Please design the axle that joins a camera dolly to a pair of rocking wheel bogies. Distances are from mid-length along the axle.

Two frame walls, 12 mm thick, have 25 mm bores and inner faces at ±138; the axle must hold them at that spacing. Bulkheads screwed between the walls keep them from spreading. Each bogie has a 20 mm bushed bore between ±209 and ±271. It has to rock freely but not slide off. The worst load is the bogie's push of 960 N upward at ±240, on one end, when the track is uneven.

One of the two axles also anchors a belt tensioner: two M6 cap screws cross it horizontally at ±100, and their heads pull against it 12 mm from its centre. Both axles are to be the same part. 24 a year.

The frames and bogies ask for three diameters, so I turn the axle from C45 in two chuckings with the tailstock. It is 30 mm thick between the frames, and its shoulders at ±138 set their spacing. It steps to 25 mm through the walls and to 20 mm in the bogies.

The bending is greatest at a wall's outer face: 960 N × 90 mm = 86 N m, or 56 MPa in 25 mm. At the 20 mm step it is 38 MPa.

The last shoulder and the axle's end each stand 0.2 mm clear of the bogie. A washer on the M8 end thread therefore clamps against the axle and leaves the bogie free to rock.

The tensioner's 6.6 mm holes run horizontally, near the neutral axis for a vertical load. Each has a flat seat milled 3 mm deep for the screw's head.

CAD program (build123d, mm):

```python
"""Cross axle: z runs along it from mid-length, x horizontally along the tensioner's screws."""

import math
from typing import NamedTuple
from build123d import *

GAUGE = 480  # between the wheels' middles
RAIL_H = 40
BOGIE_X = 395
WHEEL_D = 160
BOGIE_DROP = 70
BOGIE_GAP = 62
AXLE_D = 20
CROSS_D = 30
CROSS_SEAT = 25
AXLE_Z = RAIL_H + WHEEL_D / 2
PIVOT_Z = AXLE_Z + BOGIE_DROP
FRAME_Y = 150
FRAME_T = 12
FRAME_IN = FRAME_Y - FRAME_T
DRAW_Y = 100
DRAW_SEAT = 12
MOTOR_PLATE_W = 88
PITCH = {3: 0.5, 4: 0.7, 5: 0.8, 6: 1, 8: 1.25, 10: 1.5, 12: 1.75}
TAP_DRILL = {3: 2.5, 4: 3.3, 5: 4.2, 6: 5, 8: 6.8, 10: 8.5, 12: 10.2}
CLEARANCE = {3: 3.4, 4: 4.5, 5: 5.5, 6: 6.6, 8: 9, 10: 11, 12: 13}
CAP_HEAD = {3: 5.5, 4: 7, 5: 8.5, 6: 10, 8: 13, 10: 16}


class Belt(NamedTuple):  # HTD belt on two pulleys
    pitch: int
    width: int
    teeth: int
    n1: int
    n2: int
    centres: float


SLEW_BELT = Belt(8, 30, 132, 24, 72, 330.3)
X, Y, Z = Vector(1, 0, 0), Vector(0, 1, 0), Vector(0, 0, 1)
HERE = Location()
ABOVE, BELOW = (Align.CENTER, Align.CENTER, Align.MIN), (Align.CENTER, Align.CENTER, Align.MAX)
CUT = Mode.SUBTRACT
EDGE = -0.5  # the usual lead-in chamfer


def at(x, y, z, up=Z, along=None):
    """A frame at a point, with its z axis up and its x axis along."""
    along = along or (X if abs(up.X) < 0.9 else Y)
    return Location(Plane((x, y, z), x_dir=along - up * along.dot(up), z_dir=up))


def outline(*corners):
    """A flat face through corners (x, y) or (x, y, size): a positive size rounds the corner, a negative one chamfers it."""
    points, turns = [Vector(c[0], c[1]) for c in corners], []
    for k, corner in enumerate(corners):
        p, size = points[k], corner[2] if len(corner) > 2 else 0
        back, on = (points[k - 1] - p).normalized(), (points[(k + 1) % len(points)] - p).normalized()
        half = math.radians(back.get_angle(on)) / 2
        reach = size / math.tan(half) if size > 0 else -size
        crown = p + (back + on).normalized() * (size / math.sin(half) - size) if size > 0 else None
        turns.append((p + back * reach, crown, p + on * reach))
    edges = []
    for k, (start, crown, end) in enumerate(turns):
        if crown is not None:
            edges.append(Edge.make_three_point_arc(start, crown, end))
        elif start != end:
            edges.append(Edge.make_line(start, end))
        if end != (following := turns[(k + 1) % len(turns)][0]):
            edges.append(Edge.make_line(end, following))
    face = Face(Wire(edges))
    return face if face.normal_at().Z > 0 else -face


def section(*corners):
    """Half the section of a round piece, by radius and height."""
    return Plane.XZ * outline(*corners)


def holes(d, depth, *places, lead=0):
    with Locations(*[place * Pos(0, 0, lead) for place in places]):
        Cylinder(d / 2, depth + lead, align=BELOW, mode=CUT)


def threads(m, depth, *places, lead=0):
    """Blind tapped holes, drilled two pitches deeper."""
    holes(m, depth, *places, lead=lead)
    holes(TAP_DRILL[m], depth + math.ceil(2 * PITCH[m]), *places)


class Screws(NamedTuple):
    head: str  # Cap, Button or Sunk
    m: int
    length: int
    grip: float  # from the seat to the mouth of the thread
    seats: list


def clear(screws, place=HERE, counterbore=0):
    """Clearance holes for these screws, in the piece that lies at place."""
    seats = [place.inverse() * seat for seat in screws.seats]
    holes(CLEARANCE[screws.m], screws.grip + 1, *seats)
    with Locations(*seats):
        if screws.head == "Sunk":
            Cone(screws.m / 2, 1.12 * screws.m, 0.62 * screws.m, align=BELOW, mode=CUT)
        if counterbore:
            Cylinder(math.ceil(CAP_HEAD[screws.m] + 0.6) / 2, counterbore, align=ABOVE, mode=CUT)


SIDES = (-1, 1)
CROSS_END = GAUGE / 2 + BOGIE_GAP / 2 + 0.2
CROSS_AT = [at(a * BOGIE_X, 0, PIVOT_Z, Y) for a in SIDES]
DRAW_SCREWS = Screws("Cap", 6, 55, BOGIE_X + DRAW_SEAT - SLEW_BELT.centres - MOTOR_PLATE_W / 2, [at(-BOGIE_X - DRAW_SEAT, b * DRAW_Y, PIVOT_Z, -X) for b in SIDES])

neck = GAUGE / 2 - BOGIE_GAP / 2 - 0.2
half = [(0, CROSS_END), (AXLE_D / 2 - 0.02, CROSS_END, EDGE), (AXLE_D / 2 - 0.02, neck), (CROSS_SEAT / 2 - 0.02, neck, EDGE), (CROSS_SEAT / 2 - 0.02, FRAME_IN), (CROSS_D / 2, FRAME_IN)]
with BuildPart() as axle:
    revolve(section(*half, *[(c[0], -c[1], *c[2:]) for c in reversed(half)]), Axis.Z)
    threads(8, 20, *[at(0, 0, a * CROSS_END, Z * a) for a in SIDES])
    clear(DRAW_SCREWS, CROSS_AT[0], counterbore=CROSS_D / 2 - DRAW_SEAT)

result = axle.part
```
